The upper arm of a palletizing robot swings on an elbow and carries the wrist. Its datum is the elbow axis in the arm's middle plane.

- Elbow: two taper roller bearings 30212, their cones' backs 64 mm either side of the middle, between fork cheeks 166 mm apart.
- Wrist pivot 1,025 mm ahead: two bearings 30208, backs at 55 mm, between cheeks 140 mm apart.
- Shaft seals in the same bores, outside the bearings: 70 × 110 × 12 mm at the elbow, 50 × 80 × 8 mm at the wrist.
- Drive pin 400 mm behind: 50 mm diameter where this arm holds it, through a rod eye that is 49 mm wide with its thrust rings. The rod pushes or pulls with 23 kN.
- A 16 mm cable bundle comes up in front of the elbow, is clamped inside the arm and leaves at the top, about 800 mm ahead, in a 35 mm conduit. The conduit lies on a rest that is screwed to the arm's top 960 mm ahead.
- The wrist carries 110 kg, its centre 550 mm below the pivot; a swing pushes it sideways with 1,500 N.
- Hosed-down halls; 600 a year.

The sideways push acts 550 mm below the arm and twists it by 1,500 × 0.55 = 825 N m, on top of bending. A closed box resists twist far better than an open rib, and it shelters the cables. So I make a hollow sand casting, tapering toward the wrist, with 9 mm side walls. Ductile iron holds pressed bearing cups firmly and bears the reversing load.

The hubs are 156 and 132 mm wide, which leaves 5 and 4 mm to each cheek. The cups press in from both sides by 0.09 mm. At the tail two ears, each 26 mm thick, straddle the rod eye. Their bores are recessed at the outside, so about 20 mm of each bears the pin, with 23,000 / (2 × 20 × 50) = 12 MPa.

A core slot lets the bundle pass in front of the elbow hub. Three windows go through the sides, and the middle one, 58 mm high, lets fingers and a key reach the cable clip. A slot in the top lets the cables out. It also lets wash water in, which in a level arm would stand about 27 mm deep at the nose, up to the sill of the front window. So a 10 mm drain hole goes through the floor there, in the middle plane, 905 mm ahead of the elbow.

The part in CadQuery (millimetres):

```python
"""Upper arm."""

import math
import cadquery as cq

X, Y, Z = cq.Vector(1, 0, 0), cq.Vector(0, 1, 0), cq.Vector(0, 0, 1)
COARSE = {3: 0.5, 4: 0.7, 5: 0.8, 6: 1, 8: 1.25, 10: 1.5, 12: 1.75, 16: 2, 20: 2.5, 24: 3}
DRILL_POINT = 140


def polar(r, angle):
    return cq.Vector(r * math.cos(math.radians(angle)), r * math.sin(math.radians(angle)), 0)


def point(d):
    """The height of a drill's point."""
    return d / 2 / math.tan(math.radians(DRILL_POINT / 2))


def turned(profile, way, points):
    """Cutters with the half section (radius, z), one at each point, with z along their way."""
    tool = cq.Workplane("XZ").polyline(profile).close().revolve(360, (0, 0, 0), (0, 1, 0)).val()
    return [tool.moved(cq.Plane(origin=p, normal=way).location) for p in points]


def facing(way, points, d, stock=4):
    return turned([(0, 0), (d / 2, 0), (d / 2, stock), (0, stock)], way, points)


def bore(way, points, steps, lead=1):
    """A bore in two steps: (diameter, depth)."""
    (d, seat), (core, depth) = steps
    mouth = [(d / 2 + lead, 0), (d / 2, -lead)] if lead else [(d / 2, 0)]
    return turned([(0, 0), *mouth, (d / 2, -seat), (core / 2, -seat), (core / 2, -depth), (0, -depth)], way, points)


def drilled(way, points, d, depth):
    return turned([(0, 0), (d / 2, 0), (d / 2, -depth), (0, -depth - point(d))], way, points)


def tapped(way, points, d, length, through=False):
    profile = [(0, 0), (d / 2, 0), (d / 2, -length)]
    if through:
        profile += [(0, -length)]
    else:
        core, depth = d - COARSE[d], length + 3 * COARSE[d]
        profile += [(core / 2, -length), (core / 2, -depth), (0, -depth - point(core))]
    return turned(profile, way, points)


UPPER_ARM = 1025
CRANK = 400
DRAFT, STOCK = 1.5, 3
TOOLING_HOLE = 5.5
CUP_PRESS = 0.09
NIPPLE_THREAD, GREASE_WAY = 6, 4


def grease_port(at, way, depth):
    """The way into a hub, between its bearings, and the nipple's thread."""
    return drilled(way, [at], GREASE_WAY, depth) + tapped(way, [at], NIPPLE_THREAD, 7)


ELBOW_BEARING = (60, 110, 23.75)
WRIST_BEARING = (40, 80, 19.75)


def hub_features(x, half, cone, bearing, boss, s):
    """One side of a hub with two taper rollers back to back."""
    seat = [(bearing[1] - CUP_PRESS, half - cone + bearing[2]), (bearing[1] - 12, half + 1)]
    return facing(Z * s, [(x, 0, s * half)], boss + 6) + bore(Z * s, [(x, 0, s * half)], seat)


LUG_HALF = 8
CLEVIS_IN, CLEVIS_OUT, CLEVIS_BORE = 26, 52, 50


def clevis_features(s):
    """The pin's head is let into the left ear; its sleeve slides in the right one."""
    steps = [(CLEVIS_BORE + 9, 4), (CLEVIS_BORE, CLEVIS_OUT - CLEVIS_IN + 3)]
    return bore(Z * s, [(-CRANK, 0, s * CLEVIS_OUT)], steps, 0)


ELBOW_R, ELBOW_HALF, ELBOW_CONE = 76, 78, 64
TIP_R, TIP_HALF, TIP_CONE = 58, 66, 55
TAIL_R = 63
UPPER_UNDER = [(-215, 10), (200, 33, 1200), (430, 12, 3000), (1018, -TIP_R)]
UPPER_TOP = [(1035, 57), (400, 169, 1500), (110, 189, 1000), (-95, 170, 160), (-233, 59)]
UPPER_WIDTHS = [(-300, 64), (300, 64, 2000), (1150, 49)]
UPPER_WALL, UPPER_EDGE = 9, 22
KEEL = [(-CRANK, 0, TAIL_R), (-313, -22, -25), (-104, -27, -30), (0, 0, ELBOW_R), (104, -25, -30), (262, 44, 14), (50, -232, 300), (-330, -234, 300)]
KEEL_WIDTHS = [(-500, CLEVIS_OUT), (-330, CLEVIS_OUT, 150), (-235, 70, 150), (90, 70, 300), (300, 54)]
UPPER_WINDOWS = [[(28, 109, 28), (176, 105, 28)], [(588, 67, 29), (671, 57, 29)], [(842, 30, 28), (921, 19, 28)]]
TAIL_POCKETS = [[(-200, 36, 17), (-128, 36, 17)], [(-296, 36, 15), (-256, 36, 15)]]
HOSE_SLOT = (720, 880, 24)  # from, to, half its width
UPPER_CLIP = (590, 48)
BOSS_R = 15
LEFT_BOSSES = [(316, 106), (314, 66), (252, 118), (250, 78), (-34, 92), (-83, 92), (790, 54), (787, 14), (726, 66), (723, 26)]
RIGHT_BOSSES = [(252, 118), (250, 78), (726, 66), (723, 26)]


def boss_height(x):
    return 67 if x < 500 else 59


def upper_side(s, bosses):
    """The hubs, the clevis and the equipment threads of one side."""
    return (
        hub_features(0, ELBOW_HALF, ELBOW_CONE, ELBOW_BEARING, 138, s)
        + hub_features(UPPER_ARM, TIP_HALF, TIP_CONE, WRIST_BEARING, 104, s)
        + clevis_features(s)
        + tapped(Z * s, [(x, y, s * boss_height(x)) for x, y in bosses], 6 if s > 0 else 10, 14, True)
    )


UPPER_SIDES = upper_side(1, RIGHT_BOSSES) + upper_side(-1, LEFT_BOSSES)
TOOLING_PLACES = [(-70, 135), (380, 50), (380, 135), (520, 40), (520, 115), (760, 75)]
UPPER_TOOLING = [tool for s in (1, -1) for tool in drilled(Z * s, [(x, y, s * 64) for x, y in TOOLING_PLACES], TOOLING_HOLE, 22)]
ELBOW_GREASE = grease_port(polar(ELBOW_R - 4, 225), polar(1, 225), 24)
TIP_GREASE = grease_port(X * UPPER_ARM + polar(TIP_R, 263) + polar(28, 173), polar(1, 263), 42)
REST = (34, 30, 22)  # a block under the conduit
REST_AT = (960, 76, 0)
REST_TAP = tapped(Y, [REST_AT], 6, 12)
NOSE_DRAIN = drilled(Y * -1, [(905, -46, 0)], 10, 14)  # from below, where the hollow's floor is lowest
CLIP_TAP = tapped(Z * -1, [(*UPPER_CLIP, -LUG_HALF)], 6, 2 * LUG_HALF, True)
UPPER_JIG = CLIP_TAP + ELBOW_GREASE + TIP_GREASE + REST_TAP + NOSE_DRAIN


def bends(points):
    """The circles that round the inner corners (x, y, radius) of a chain; a hollow has a negative radius."""
    circles = []
    for a, b, c in zip(points, points[1:], points[2:]):
        corner = cq.Vector(*b[:2])
        back, on = (cq.Vector(*a[:2]) - corner).normalized(), (cq.Vector(*c[:2]) - corner).normalized()
        centre = corner + (back + on).normalized() * (b[2] / math.sin(back.getAngle(on) / 2))
        circles.append((centre.x, centre.y, math.copysign(b[2], on.cross(back).z)))
    return circles


def rounded(corners):
    """The circles of a closed polygon with rounded corners, counter-clockwise."""
    area = sum(a[0] * b[1] - a[1] * b[0] for a, b in zip(corners, corners[1:] + corners[:1]))
    corners = corners if area > 0 else corners[::-1]
    return bends([corners[-1], *corners, corners[0]])


def oblong(x0, x1, y0, y1, r):
    return rounded([(x0, y0, r), (x1, y0, r), (x1, y1, r), (x0, y1, r)])


def belt(work, circles, inset=0):
    """Draws on a workplane the outline that runs counter-clockwise round circles (x, y, radius), tangent to each."""
    circles = [(cq.Vector(x, y), r - inset) for x, y, r in circles]
    if len(circles) == 1:
        centre, r = circles[0]
        return work.moveTo(centre.x, centre.y).circle(r)
    spans = []
    for (a, ra), (b, rb) in zip(circles, circles[1:] + circles[:1]):
        step = b - a
        out = polar(1, math.degrees(math.atan2(step.y, step.x) - math.acos((ra - rb) / step.Length)))
        spans.append((a + out * ra, b + out * rb))
    work = work.moveTo(spans[0][0].x, spans[0][0].y)
    for (_, end), (following, _) in zip(spans, spans[1:] + spans[:1]):
        work = work.lineTo(end.x, end.y).tangentArcPoint((following.x, following.y), relative=False)
    return work.close()


def pad(circles, height, edge=0, draft=DRAFT, inset=0):
    """A drafted body that stands on z = 0, with its top edge rounded."""
    foot = belt(cq.Workplane("XY"), circles, inset)
    top = belt(foot.workplane(offset=height), circles, inset + height * math.tan(math.radians(draft)))
    body = top.loft(ruled=True)
    return body.faces(">Z").edges().fillet(edge) if edge else body


def slab(circles, half, edge=0, z=0, draft=DRAFT, inset=0):
    """A body drafted both ways from its parting plane."""
    return pad(circles, half, edge, draft, inset).mirror("XY", union=True).translate((0, 0, z))


def sculpted(circles, widths, edge, inset=0):
    """A link: its side outline, drafted both ways from z = 0, cut to the half widths (place, half width, blend) along it, edges rounded."""
    corners = [(widths[0][0], -20, 2), (widths[-1][0], -20, 2), *[(*w, 2)[:3] for w in widths[::-1]]]
    return (
        pad(circles, max(w[1] for w in widths) + 2, inset=inset)
        .intersect(belt(cq.Workplane("XZ"), rounded(corners)).extrude(600, both=True))
        .faces()
        .filter(lambda f: f.normalAt().z > 0.5)
        .edges("not |Y")
        .fillet(edge)
        .mirror("XY", union=True)
    )


def recess(circles, floor, side, edge=4, reach=30, draft=4):
    """A drafted pocket in a link's right (1) or left (-1) side, down to z = floor, where it has the given outline."""
    return slab(circles, reach, edge, floor + side * reach, draft, -reach * math.tan(math.radians(draft)))


body = (
    sculpted([(-215, 38, 28), *bends(UPPER_UNDER), (UPPER_ARM, 0, TIP_R), *bends(UPPER_TOP)], UPPER_WIDTHS, UPPER_EDGE)
    .union(sculpted(KEEL, KEEL_WIDTHS, 6))
    .union(slab([(0, 0, 69)], ELBOW_HALF + STOCK))
    .union(slab([(UPPER_ARM, 0, 53)], TIP_HALF + STOCK))
    .union(slab(oblong(55, 115, 145, 163, 4), 67, 1.5))  # pad over the long window
)
for corners in ([(-160, -1, 2), (-122, -1, 2), (-122, 12, 2), (-160, 12, 2)], [(128, 3, 2), (166, 9, 2), (166, 24, 2), (128, 24, 2)]):
    body = body.union(slab(rounded(corners), 50, 1.5))  # pads under the keel
x, y, _ = REST_AT
body = body.union(slab(oblong(x - 20, x + 20, y - 22, y, 3), REST[1] / 2 + 2, 1.5))  # boss of the conduit rest
for s, bosses in ((1, RIGHT_BOSSES), (-1, LEFT_BOSSES)):
    for x, y in bosses:
        body = body.union(slab([(x, y, BOSS_R + 2)], 6, 1.5, s * (boss_height(x) - 6), 15))
    for pocket in TAIL_POCKETS:
        body = body.cut(recess(pocket, s * 40, s))

outline = [(-150, 72, 40), *bends(UPPER_UNDER), (900, 14, 59), *bends(UPPER_TOP)]
room = (
    sculpted(outline, [(w[0], w[1] - UPPER_WALL, *w[2:]) for w in UPPER_WIDTHS], UPPER_EDGE - UPPER_WALL, inset=UPPER_WALL)
    .cut(slab(oblong(-260, 0, -20, 66, 10), 90))
    .union(slab(oblong(-178, 220, -130, 95, 20), CLEVIS_IN, 8))  # a slot round the hub; the cables pass in front of it
    .cut(slab([(0, 0, ELBOW_R - 4)], 90))
)
for window in UPPER_WINDOWS:
    room = room.union(slab(window, 100, draft=1.2, inset=-1.2))
room = room.union(slab(oblong(-520, -305, -120, 120, 20), CLEVIS_IN, 8))  # the tail's fork
room = room.union(slab(oblong(*HOSE_SLOT[:2], 50, 170, 22), HOSE_SLOT[2], 18))
for x, d in ((0, ELBOW_BEARING[1] - 12), (UPPER_ARM, WRIST_BEARING[1] - 12), (-CRANK, CLEVIS_BORE)):
    room = room.union(slab([(x, 0, d / 2 - 4)], 110, draft=1.2))
room = room.cut(slab([(UPPER_CLIP[0], 5, 18), (*UPPER_CLIP, 11)], LUG_HALF, 2))  # lug of the cable clip

machined = cq.Workplane("XY").newObject(UPPER_SIDES + UPPER_JIG + UPPER_TOOLING)
result = body.cut(room).cut(machined)
```
